- Outer half of a toy robot's right thigh; swings ±14° at hip and knee. 60,000 a year.
- Datum: hip axis, at the joint with the inner half. x outward, y back, z up; mm.
- Hip pivot: 8 journal from x = 9 to 14.8, ending at 15.4. A glued trim has a 4.9 peg on the axis, from x = 16 out.
- Inner half: screw sleeves at (−9.3, −45.5), meeting at x = 0, and (0, −27), meeting at x = 4; locating pin 1.85 × 3 at (−11, 5).
- Knee post at (0, −49): 8.1 at x = 8, 8.3 at x = 19. Shin wall at x = 19.3.
- Steel pin, 4, passes through 11 behind the knee post and swings about it.
- Knee spring, 7.2 across, hooks on at (−9.3, −45.5), x = 9.8, and leaves downward.
- Two motor leads run down to the shin.
- Load: 200 N between hip and knee.

Both joints run directly in this ABS shell, so its bearings come first.

- **Hip:** an 11 mm boss holds an 8.2 mm bore. It overlaps the journal by 3.8 mm, so even the whole 200 N gives 200 / (8 × 3.8) = 6.6 MPa. A 5 mm hole goes on outward for the trim's peg.
- **Knee:** a round barrel of 18.3 mm radius ends at x = 19, 0.3 mm from the shin. Its 8.6 mm hole clears the post at its thickest.
- **Steel pin:** an arc slot 4.8 mm wide spans ±18°, so the pin never touches its ends within ±14°.
- **Spring:** the screw boss at (−9.3, −45.5) doubles as its hook. An opening under the knee, out to x = 14, lets it swing.
- **Leads:** near the joint the same opening widens to about y = 3 and passes them.

The shell is moulded with 2 mm walls off its parting plane. It carries the bosses, so no screw shows on the outside of the leg.

The model, in FreeCAD:

```python
"""Right thigh outer. It is drawn as the left one, with x outward, and mirrored at the end: in the result outward is -x."""

import math
import FreeCAD as App
import Part
from FreeCAD import Vector

WALL = 2
DRAFT = 1
PIN_DRAFT = 0.5
THIGH = 49
LINK_OFFSET = 11  # from the knee post back to the steel pin, which is held by a link in the inner half
FLANK = App.Rotation(Vector(1, 1, 1), 120)  # outlines lie with x along Y and y along Z
FAR = 70
PILOT, BOSS, SLEEVE = 2.0, 5.4, 8.1  # diameters for the large screw
LEAD_IN = 0.6  # the chamfer at the mouth of the knee's bore


def spline(points, ways):
    """The smooth cubic through points at even parameters, with the derivatives ways at its ends."""
    count = len(points)
    poles = [points[0], points[0] + ways[0] * (1 / 3), *points[1:-1], points[-1] - ways[1] * (1 / 3), points[-1]]
    weights = [(1 / 4, 7 / 12, 1 / 6), *[(1 / 6, 2 / 3, 1 / 6)] * (count - 4), (1 / 6, 7 / 12, 1 / 4)]
    for _ in range(40):
        for k, (a, b, c) in enumerate(weights, 1):
            poles[k + 1] = (points[k] - poles[k] * a - poles[k + 2] * c) * (1 / b)
    curve = Part.BSplineCurve()
    curve.buildFromPolesMultsKnots(poles, [4] + [1] * (count - 2) + [4], [float(k) for k in range(count)], False, 3)
    return curve.toShape()


def cross_section(x, y0, y1, z1, n, mid, slope):
    """The outline across the thigh at x down from the hip: y0 to y1 wide at height mid, and up to z1 high. n: 2 an ellipse, 3 full, 6 nearly square. It leans in from mid by slope, the draft."""
    y, half, high = (y0 + y1) / 2, (y1 - y0) / 2, z1 - mid
    lean = min(slope * abs(high), 0.6 * half)
    turns = [k * math.pi / 400 for k in range(401)]
    rise = [abs(math.sin(t)) ** (2 / n) if 0 < k < 400 else 0 for k, t in enumerate(turns)]
    fine = [Vector(mid + high * r, y + (half - lean * r) * math.copysign(abs(math.cos(t)) ** (2 / n), math.cos(t)), -x) for t, r in zip(turns, rise)]
    run = [0]
    for a, b in zip(fine, fine[1:]):
        run.append(run[-1] + (b - a).Length)
    points = [fine[0]]
    for k in range(1, 12):
        s = run[-1] * k / 12
        i = sum(u <= s for u in run) - 1
        points.append(fine[i] + (fine[i + 1] - fine[i]) * ((s - run[i]) / (run[i + 1] - run[i])))
    points.append(fine[-1])
    ways = [Vector(way * high, -lean, 0).normalize() * (run[-1] / 12) for way in (1, -1)]
    return Part.Wire([spline(points, ways), Part.makeLine(Vector(mid, y0, -x), Vector(mid, y1, -x))])


def rounded(s, depth):
    """Rows that close the end s over depth with a dome."""
    x, y0, y1, z0, z1, n = s
    y, out = (y0 + y1) / 2, []
    for f in (0.12, 0.2, 0.3, 0.4, 0.5, 0.6, 0.7, 0.8, 0.87, 0.93, 0.97, 0.99, 1):
        out.append((x + depth * (1 - math.sqrt(1 - f * f)), y + (y0 - y) * f, y + (y1 - y) * f, z0 * f, z1 * f, n))
    return out


def even(rows):
    """Rows at even steps, on curves that pass through the given ones and never overshoot them: a loft through uneven sections bulges."""
    steps = [math.hypot(b[0] - a[0], max(abs(v - u) for u, v in zip(a[1:5], b[1:5]))) for a, b in zip(rows, rows[1:])]
    rates = [[(v - u) / h for u, v in zip(a, b)] for a, b, h in zip(rows, rows[1:], steps)]
    slopes = [rates[0], *([2 * p * q / (p + q) if p * q > 0 else 0 for p, q in zip(a, b)] for a, b in zip(rates, rates[1:])), rates[-1]]
    out, count = [], min(max(round(sum(steps) / 15), 20), 40)
    for i in range(count):
        s, k = i * sum(steps) / (count - 1), 0
        while k < len(steps) - 1 and s > steps[k]:
            s, k = s - steps[k], k + 1
        t, h = s / steps[k], steps[k]
        out.append([(1 + 2 * t) * (1 - t) ** 2 * a + t * (1 - t) ** 2 * h * p + t * t * (3 - 2 * t) * b + t * t * (t - 1) * h * q for a, b, p, q in zip(rows[k], rows[k + 1], slopes[k], slopes[k + 1])])
    return out


def laid(rows, wall, start, end):
    if wall:
        slope = lambda k, i: (rows[min(k + 1, len(rows) - 1)][i] - rows[max(k - 1, 0)][i]) / (rows[min(k + 1, len(rows) - 1)][0] - rows[max(k - 1, 0)][0])
        inner = [(r[0], *(r[i] + wall * math.hypot(1, slope(k, i)) * (1 if i % 2 else -1) for i in range(1, 5)), r[5]) for k, r in enumerate(rows)]
    else:
        inner = list(rows)
    for way, depth in ((1, start), (-1, end)):
        first, rest = (inner[0], inner[1:]) if way > 0 else (inner[-1], inner[-2::-1])
        first = (first[0] + way * wall, *first[1:])
        inner = (rounded(first, way * max(depth - wall, 1)) + rest)[::way]
    return even(inner)


def body(rows, wall, start, end, draft=1.5):
    """The outer half of a smooth solid through rows (x, y0, y1, z0, z1, n), with domes of the depths start and end.
    With wall: the room inside, which reaches 1 past the parting."""
    rows = laid(rows, wall, start, end)
    mid = -1 if wall else 0
    near = [(rows[max(k - 1, 0)], rows[min(k + 1, len(rows) - 1)]) for k in range(len(rows))]
    steep = [min(math.hypot(1, max(abs(b[1] - a[1]), abs(b[2] - a[2])) / (b[0] - a[0])), 4) for a, b in near]
    wires = [cross_section(r[0], r[1], r[2], r[4], r[5], mid, tan(draft) * s) for r, s in zip(rows, steep)]
    return Part.makeLoft(wires, True, False, False, 8)


def tan(degrees):
    return math.tan(math.radians(degrees))


def polar(radius, degrees, centre=(0, 0)):
    return centre[0] + radius * math.cos(math.radians(degrees)), centre[1] + radius * math.sin(math.radians(degrees))


def oblong(u0, u1, v0, v1):
    return [(u0, v0), (u1, v0), (u1, v1), (u0, v1)]


def contour(outline, inset=0.0):
    """The closed wire of an outline of (x, y[, corner radius]), moved in by inset."""
    points = [Vector(p[0], p[1], 0) for p in outline]
    hand = math.copysign(1, sum(a.cross(b).z for a, b in zip(points, points[1:] + points[:1])))
    corners = []
    for k, p in enumerate(points):
        a, b = (p - points[k - 1]).normalize(), (points[(k + 1) % len(points)] - p).normalize()
        p = p + Vector(-(a + b).y, (a + b).x, 0) * (hand * inset / (1 + a.dot(b)))
        if len(outline[k]) > 2:
            r, half = max(outline[k][2] - inset * math.copysign(1, hand * a.cross(b).z), 0.3), math.acos(a.dot(b)) / 2
            corners.append((p - a * (r * math.tan(half)), p + (b - a).normalize() * (r * (1 / math.cos(half) - 1)), p + b * (r * math.tan(half))))
        else:
            corners.append((p,))
    edges = []
    for here, there in zip(corners, corners[1:] + corners[:1]):
        if len(here) > 1:
            edges.append(Part.Arc(*here).toShape())
        edges.append(Part.makeLine(here[-1], there[0]))
    return Part.Wire(edges)


def pad(outline, high, base=0.0, wall=0.0, draft=DRAFT):
    """An outline raised from base to high, leaning in by draft. With wall: the room inside it, open at the base."""
    wires = []
    for h in (base - bool(wall), high - wall):
        wire = contour(outline, wall + (h - base) * tan(draft))
        wires.append(wire.transformed(App.Placement(Vector(h, 0, 0), FLANK).toMatrix()))
    return Part.makeLoft(wires, True, True)


def pin(at, start, end, d, draft=0.0):
    """A round pin or hole from one height to another; d holds at start, and it widens by draft."""
    foot, way = Vector(start, at[0], at[1]), Vector(math.copysign(1, end - start), 0, 0)
    long = abs(end - start)
    if draft:
        return Part.makeCone(d / 2, d / 2 + long * tan(draft), long, foot, way)
    return Part.makeCylinder(d / 2, long, foot, way)


def lead_in(at, mouth, d, deep=LEAD_IN):
    """The chamfer of a bore whose mouth lies at that height and opens outward."""
    return pin(at, mouth - (deep + 0.1), mouth + 0.1, d - 0.2, 45)


def depth_under(room, at, radius=1.0):
    """How high the room reaches over a small circle."""
    tops = []
    for a in (10, 130, 250):
        y, z = polar(radius, a, at[:2])
        ray = Part.makeLine(Vector(0, y, z), Vector(FAR, y, z))
        tops.append(max(v.X for v in ray.common(room).Vertexes))
    return min(tops)


def posts(fixings, end=FAR):
    return [pin(f, f[2], end, BOSS, PIN_DRAFT) for f in fixings]


def pilots(fixings, room):
    """Pilot holes, cored down to the wall."""
    return [pin(f, f[2] - 0.5, min(depth_under(room, f), f[2] + 9 * PILOT), PILOT + 0.06, -PIN_DRAFT) for f in fixings]


PIVOT_END = 8
HIP_RANGE = 14  # the swing each way, in degrees
THIGH_ROWS = [(-17.6, -18.5, 18.5, -20, 17.5, 2.3), (4, -20, 19, -21, 21.3, 2.6), (14, -21.3, 19, -21.6, 22.8, 2.9), (26, -22, 18.5, -21.5, 21.8, 3), (40, -20.5, 17.5, -19.6, 19.6, 3)]
THIGH_ENDS = dict(start=17.5, end=7)
KNEE_R = 18.3
KNEE_HALF = 19
KNEE_PIN, KNEE_MEET = SLEEVE, 7  # the shin's top screw post is the knee's journal
THIGH_SCREWS = [(-9.3, -45.5, 0), (0, -27, 4)]
THIGH_DOWEL = (-11, 5)
LINK_PIN = (4, 45)
LINK_COVER = [(0, -47), (LINK_OFFSET + 7, -47), (LINK_OFFSET + 7, 9.8, 7.5), (0, 9.8)]
KNEE_SPRING_WAY = [(-10, -1.5), (-21, -3), (-21, -22), (-2.6, -22), (-2.6, -10)]  # in the underside of the knee, about its axis
KNEE_SPRING_X = 9.8


def knee_barrel(wall=0.0):
    r, h = KNEE_R - wall, KNEE_HALF - wall
    foot = -1 if wall else 0
    profile = Part.Face(contour([(foot, 0), (foot, r), (h, r - 0.8, 6.5 - wall), (h, 0)]))
    return profile.revolve(Vector(0, 0, 0), Vector(1, 0, 0), 360).translated(Vector(0, 0, -THIGH))


def thigh_bodies(wall=0.0):
    main = body(THIGH_ROWS, wall, **THIGH_ENDS)
    return main.fuse(knee_barrel(wall)).fuse(pad(LINK_COVER, 6, wall=wall, draft=PIN_DRAFT + 0.1))


def knee_bore():
    return KNEE_PIN + 0.3 + 2 * tan(PIN_DRAFT) * (KNEE_HALF - KNEE_MEET)


def thigh_skin():
    return thigh_bodies().cut(lead_in((0, -THIGH), KNEE_HALF, knee_bore()))


def link_slot(z, more, width, reach):
    """The arc through which a pin of the link swings about the hinge at the height z."""
    def point(radius, degrees, centre=(0, z)):
        return Vector(0, *polar(radius, degrees, centre))

    a, r = HIP_RANGE + more, width / 2
    inner, outer = LINK_OFFSET - r, LINK_OFFSET + r
    low, high = polar(LINK_OFFSET, -a, (0, z)), polar(LINK_OFFSET, a, (0, z))
    slot = Part.Wire([
        Part.Arc(point(outer, -a), point(outer, 0), point(outer, a)).toShape(),
        Part.Arc(point(outer, a), point(r, a + 90, high), point(inner, a)).toShape(),
        Part.Arc(point(inner, a), point(inner, 0), point(inner, -a)).toShape(),
        Part.Arc(point(inner, -a), point(r, -a - 90, low), point(outer, -a)).toShape(),
    ])
    return Part.Face(slot).extrude(Vector(reach, 0, 0))


def thigh():
    plain = thigh_bodies(WALL)
    room = plain.cut([
        *posts(THIGH_SCREWS),
        pin(THIGH_DOWEL, 0, FAR, 4.4, PIN_DRAFT),
        pin((0, 0), 11, FAR, PIVOT_END + 3, PIN_DRAFT),  # the pivot's outer bearing
    ])
    part = thigh_skin().cut(room)
    part = part.cut([
        *pilots(THIGH_SCREWS, plain),
        link_slot(-THIGH, 4, LINK_PIN[0] + 0.8, 25),
        pin((0, -THIGH), 0, 25, knee_bore()),
    ])
    part = part.cut(pad(oblong(-8, 3, -THIGH - 22, -THIGH - 13), 5, -1))  # way for the leads
    part = part.cut([
        *pilots([(*THIGH_DOWEL, 0)], plain),
        pin((0, 0), 12, 30, 5),
        pin((0, 0), 15.8, 10, PIVOT_END + 0.2, PIN_DRAFT),
    ])
    part = part.cut(pad([(y, z - THIGH) for y, z in KNEE_SPRING_WAY], KNEE_SPRING_X + 4.2, -1))
    return part.removeSplitter()


left = thigh()

result = left.mirror(Vector(0, 0, 0), Vector(1, 0, 0))
Part.show(result)
```
